The arm carries a drone's front left motor and folds 118° aft about a vertical post. From the post's axis, x runs out to the motor, y aft and z up from the arm's underside. The post is 5.6 mm in diameter; the arm rests on a ring at z 4.5, and a washer presses down at z 13.1 with 20 N. Stops meet its sides at y -11.8 when open and y 0.2 when folded. Inside the body, except at the post, it has z 4.3 to 11.8. A sprung nose of 0.8 mm radius bears on the hub round the post, at -150° when open and 92° when folded. The motor stands at x 80.3, y -5.8, z 7.6 on three M1.6 screws on a 9 mm circle; its 18.6 mm bell starts at z 10.8 and turns clockwise. Five wires run to the post: three from the motor and two, with a two-way JST SH plug, from a light board. A cover closes the underside, with screws at x 14.3 and 67.8. The light board, 28.2 × 6.4 × 0.8 mm, lies over the cover, centred at x 51.9, y -5.8, with its top at z 4.2, and the arm holds it down. Loads are 0.9 N of lift and 3 N in landing, upward on the tip of the cover's leg at x 83.8. 50,000 a year.

A landing bends the root with 3 N × 83.8 mm = 251 mN m, just where the body leaves least height. I make the arm an ABS moulding, a channel open below, so that it draws simply and the wires can be laid in. Its walls are 1.7 mm and its roof 1.4 mm above the ledge for the cover.

The root is only 6 mm high, so it gets a raised back of 0.9 mm, a gusset to the eye and ribs 1.4 mm thick round the first cover screw. A hard fall on the motor remains its weak case.

The eye is 8.6 mm long with a 5.8 mm bore. Two notches in its rim lie 4.5° past the stops, so the sprung nose keeps pushing the arm on to them. A slot beside the collar lets the wires out at the top.

The motor sits in a shallow cup, whose rim ends 0.3 mm under the bell. A small pip on top marks the arm as one for a clockwise rotor.

The part in build123d (millimetres):

```python
"""Front left arm."""

import math
from collections import namedtuple
from functools import cache
from build123d import *

THIN = 1.0
DRAFT, DEEP_DRAFT = 0.7, 0.55  # walls; ribs and bores
SLOPE = math.tan(math.radians(DRAFT))
SMALL_PILOT, SMALL_CLEAR, SMALL_HEAD, SMALL_BOSS = 1.1, 1.6, 2.9, 3.2  # for 1.4 mm thread-forming screws
Arm = namedtuple("Arm", "x y z splay length offset ramp skew screw")
FRONT = Arm(x=23.4, y=-32.8, z=35.5, splay=-30, length=80.3, offset=5.8, ramp=29.5, skew=39, screw=14.3)
ARM_WIDE, ARM_HIGH, ROOT_STEP, RAMP_RUN, ROOT_CORNER, FOLD = 12, 10.5, 4.5, 5, 3.5, 118
ARM_WALL, ARM_ROOF = 1.7, 1.4  # above the ledge that the cover lies on
EYE = 10
POST = 5.6
EYE_PLAY = 0.2
COLLAR = (8, 2.6)
WIRE_SLOT, WIRE_SLOT_AT = (2.9, 4.4), (5.5, 62)  # beside the collar, by radius and angle; it passes a two-way JST SH plug
ROOT_RIB = 1.4
ROOT_GUSSET = 11
ROOT_BACK = 0.9
NOTCH_LEAD, NOTCH_DEEP, NOTCH_HALF = 4.5, 0.8, 0.95  # each notch lies 4.5 degrees past its stop, so that the sprung nose presses the arm on it
POD = 20.8
POD_PLATE = (6.5, 7.6)
COVER_SEAT = 1.3
COVER_FLANGE = 0.7
NECK_SCREW = 12.5
NECK_SEAT = 6.3
LEAD_WINDOW, LEAD_WINDOW_AT, PIP = (2.3, 4.2), (7.4, 160), (1.6, 0.4)  # a pip marks the clockwise arms and blades
STRIP_FROM_POD = 28.4
LENS_PINS = 21.2
LIGHT_BOARD = (28.2, 6.4, 0.8)
LIGHT_Z = 3.4
MOTOR_CIRCLE = 9
Disc = namedtuple("Disc", "u v d")
CUT, KEEP = Mode.SUBTRACT, Mode.INTERSECT


def spot(axis, at, u, v):
    """A sketch's point (u, v) on the plane square to an axis."""
    return Vector(*{"x": (at, u, v), "y": (u, at, v), "z": (u, v, at)}[axis])


def rect(u0, u1, v0, v1, r=0):
    return [(u0, v0, r), (u1, v0, r), (u1, v1, r), (u0, v1, r)]


def centred(u, v, wide, long, r=0):
    return rect(u - wide / 2, u + wide / 2, v - long / 2, v + long / 2, r)


def polar(radius, angle):
    return radius * math.cos(math.radians(angle)), radius * math.sin(math.radians(angle))


def turned(corners, angle, about=(0, 0)):
    """Corners turned about the origin and then moved to a point."""
    c, s = polar(1, angle)
    return [(about[0] + p[0] * c - p[1] * s, about[1] + p[0] * s + p[1] * c, *p[2:]) for p in corners]


def sketch(shape, axis, at, inset=0.0):
    """The face of a disc, or of corners (u, v, radius), drawn in by inset all round."""
    if isinstance(shape, Disc):
        return Face(Wire.make_circle(shape.d / 2 - inset, Plane(spot(axis, at, shape.u, shape.v), z_dir=spot(axis, 1, 0, 0))))
    if sum(a[0] * b[1] - b[0] * a[1] for a, b in zip(shape, [*shape[1:], shape[0]])) < 0:
        shape = shape[::-1]
    flat, bends = [Vector(*c[:2]) for c in shape], []
    for k, corner in enumerate(shape):
        a, b = (flat[k] - flat[k - 1]).normalized(), (flat[(k + 1) % len(flat)] - flat[k]).normalized()
        turn = math.atan2(a.cross(b).Z, a.dot(b))
        inward = Vector(-a.Y - b.Y, a.X + b.X).normalized()
        tip = flat[k] + inward * (inset / math.cos(turn / 2))
        r = max(corner[2] - math.copysign(1, turn) * inset, 0.25) if corner[2:] and corner[2] else 0
        run, bulge = r * math.tan(abs(turn) / 2), math.copysign(r / math.cos(turn / 2) - r, turn)
        bends.append([spot(axis, at, p.X, p.Y) for p in (tip - a * run, tip + inward * bulge, tip + b * run)])
    edges = []
    for here, after in zip(bends, [*bends[1:], bends[0]]):
        if (here[0] - here[2]).length > 1e-6:
            edges.append(Edge.make_three_point_arc(*here))
        if (here[2] - after[0]).length > 1e-6:
            edges.append(Edge.make_line(here[2], after[0]))
    return Face(Wire(edges))


def pad(shapes, start, end, draft=0.0, axis="z", inset=0.0, mode=Mode.ADD):
    """Extrudes the shapes along an axis; they narrow from start to end by the draft."""
    way = spot(axis, end - start, 0, 0).normalized()
    faces = [sketch(s, axis, start, inset) for s in shapes]
    return extrude([f if f.normal_at().dot(way) > 0 else -f for f in faces], abs(end - start), taper=draft, mode=mode)


def pocket(shapes, start, end, draft=0.0, axis="z", inset=0.0):
    return pad(shapes, start, end, draft, axis, inset, CUT)


def pilots(places, d, mouth, depth, axis="z"):
    """Holes with a lead-in; depth is counted along the axis from the mouth."""
    way = math.copysign(1, depth)
    pocket([Disc(*p, d) for p in places], mouth, mouth + depth, axis=axis)
    pocket([Disc(*p, d + 0.5) for p in places], mouth, mouth + way * 0.3, 42, axis)


def heel(arm):
    """The back face of an arm's root, from its outer corner to the eye."""
    return (ROOT_CORNER, arm.offset + ARM_WIDE / 2), polar(EYE / 2 - 0.3, 125)


@cache
def under_arm(arm, rise):
    """All that lies below the arm's underside, which steps up to the root over a slanted ramp."""
    with BuildPart() as below:
        pad([[(-60, -45), (120, -45), (120, 0), (0, 0), (-RAMP_RUN, ROOT_STEP), (-60, ROOT_STEP)]], -90, 90, axis="y", inset=-rise)
    return Location((arm.ramp, arm.offset), (0, 0, arm.skew)) * below.part


def channel(arm, wall=THIN):
    inner, outer = arm.offset - ARM_WIDE / 2 + wall, arm.offset + ARM_WIDE / 2 - wall
    return [(EYE / 2 + 0.3, inner), (arm.length, inner), (arm.length, outer), (ROOT_CORNER + 0.7, outer), (1.2, EYE / 2 + 0.7), (EYE / 2 + 0.3, 2.6)]


@cache
def arm_room(arm, grow):
    pod, below_ledge = Disc(arm.length, arm.offset, POD), under_arm(arm, THIN + grow)
    with BuildPart() as room:
        pad([channel(arm)], -1, ARM_HIGH, DRAFT, inset=-grow - SLOPE)
        add(below_ledge, mode=KEEP)
        pad([channel(arm, ARM_WALL)], -1, ARM_HIGH - ARM_ROOF + grow, DRAFT, inset=-grow - SLOPE)
        pocket([pod], ARM_HIGH + 1, POD_PLATE[0] + grow, inset=grow + 0.2)
        pad([pod], -1, POD_PLATE[0] + grow, DRAFT, inset=THIN - grow - SLOPE)
    return room.part


def wire_slot():
    radius, angle = WIRE_SLOT_AT
    return turned(centred(radius, 0, *WIRE_SLOT, 0.8), angle)


def strut(start, end, thick):
    way = Vector(*end) - Vector(*start)
    return turned(rect(0, way.length, -thick / 2, thick / 2), math.degrees(math.atan2(way.Y, way.X)), start)


def arm_shell(arm):
    below, room = under_arm(arm, 0), arm_room(arm, 0)
    inner, outer, x, y = arm.offset - ARM_WIDE / 2, arm.offset + ARM_WIDE / 2, arm.length, arm.offset
    light, ceiling, neck, seat = x - STRIP_FROM_POD, ARM_HIGH - ARM_ROOF, (x - NECK_SCREW, y), ROOT_STEP + COVER_SEAT + COVER_FLANGE
    with BuildPart() as shell:
        pad([[(0, inner), (x, inner), (x, outer), *heel(arm)]], 0, ARM_HIGH, DRAFT)
        fillet(shell.edges().group_by(Axis.Z)[-1].sort_by(SortBy.LENGTH)[-2:], 0.5)
        pad([Disc(0, 0, EYE + 2 * ROOT_STEP * SLOPE), Disc(x, y, POD)], 0, ARM_HIGH, DRAFT)
        pad([[polar(EYE / 2 - 0.2, -38), (ROOT_GUSSET + 2, inner + 0.7), (2, inner + 0.7)]], 0, ARM_HIGH, DRAFT)
        add(room, mode=CUT)
        add(below, mode=CUT)
        back = [(0, -3.2), (3.7, -2.3), (ROOT_GUSSET, inner + 0.7), (arm.ramp + 8, inner + 0.7), (arm.ramp + 8, outer - 0.7), (ROOT_CORNER + 0.6, outer - 0.7), (0, 3.2)]
        pad([back], ARM_HIGH, ARM_HIGH + ROOT_BACK, 50)  # a raised back where the root is shallow
        # eye with its collar, detent notches and wire slot
        pad([Disc(0, 0, COLLAR[0])], ARM_HIGH, ARM_HIGH + COLLAR[1], DRAFT)
        pocket([Disc(0, 0, POST + EYE_PLAY)], ROOT_STEP, ARM_HIGH + COLLAR[1], DEEP_DRAFT)
        pocket([Disc(0, 0, POST + EYE_PLAY + 0.6)], ROOT_STEP, ROOT_STEP + 0.35, 42)
        tip = EYE / 2 - NOTCH_DEEP - 0.3
        notch = [(tip, 0, 0.7), (tip + 2, -2 * NOTCH_HALF / 0.9), (tip + 2, 2 * NOTCH_HALF / 0.9)]
        facing = 180 - abs(arm.splay)
        pocket([turned(notch, facing - NOTCH_LEAD), turned(notch, facing + FOLD + NOTCH_LEAD)], ARM_HIGH, ROOT_STEP - 0.1, DRAFT, inset=-0.04)
        # screw boss, and ribs that brace the root against twist; the wires pass under the outer ones
        boss = (arm.screw, y)
        pad([Disc(*boss, SMALL_BOSS + 0.2), strut(polar(4.3, 14), boss, ROOT_RIB), strut(boss, (arm.ramp, inner + 1), ROOT_RIB)], ceiling + 0.1, seat)
        pad([strut(boss, (arm.screw + way * 5, outer - 1), ROOT_RIB) for way in (1, -1)], ceiling + 0.1, seat + 1.6)
        pilots([boss], SMALL_PILOT, seat, 3.3)
        pocket([wire_slot()], ROOT_STEP, ARM_HIGH + ROOT_BACK, DEEP_DRAFT, inset=-0.05)
        # motor cup and its holes
        pocket([Disc(x, y, POD - 2 * THIN - 0.25)], ARM_HIGH, POD_PLATE[1], DRAFT)
        holes, leads = [Disc(x + u, y + v, 1.8) for u, v in motor_holes()], turned(centred(LEAD_WINDOW_AT[0], 0, *LEAD_WINDOW, 0.6), LEAD_WINDOW_AT[1], (x, y))
        pocket([*holes, Disc(x, y, 4.4), leads], POD_PLATE[0] - 0.1, POD_PLATE[1])
        # well of the cover's second screw, and ribs over the light board
        pad([Disc(*neck, SMALL_HEAD + 2 * THIN + 0.1)], ceiling + 0.1, NECK_SEAT - THIN, DRAFT)
        pocket([Disc(*neck, SMALL_HEAD + 0.1)], ARM_HIGH, NECK_SEAT, DRAFT)
        pocket([Disc(*neck, SMALL_CLEAR)], NECK_SEAT, NECK_SEAT - THIN)
        pad([rect(s - 0.6, s + 0.6, inner + 0.6, y + 2) for s in (light - LENS_PINS / 2 + 2.2, light + LENS_PINS / 2 - 2.2)], ceiling + 0.1, LIGHT_Z + LIGHT_BOARD[2], DRAFT)
    return shell.part


def motor_holes():
    return [polar(MOTOR_CIRCLE / 2, a) for a in (60, 180, 300)]


def arm_pip(arm):
    return arm.length - NECK_SCREW - 6, -arm.offset, ARM_HIGH


@cache
def make_front_right_arm():
    return arm_shell(FRONT)


part = make_front_right_arm()
pip_at = arm_pip(FRONT)

with BuildPart() as mirrored:
    mirror(part, Plane.XZ)
    if pip_at:
        pad([Disc(*pip_at[:2], PIP[0])], pip_at[2] - 0.4, pip_at[2] + PIP[1], 10)

result = mirrored.part
```
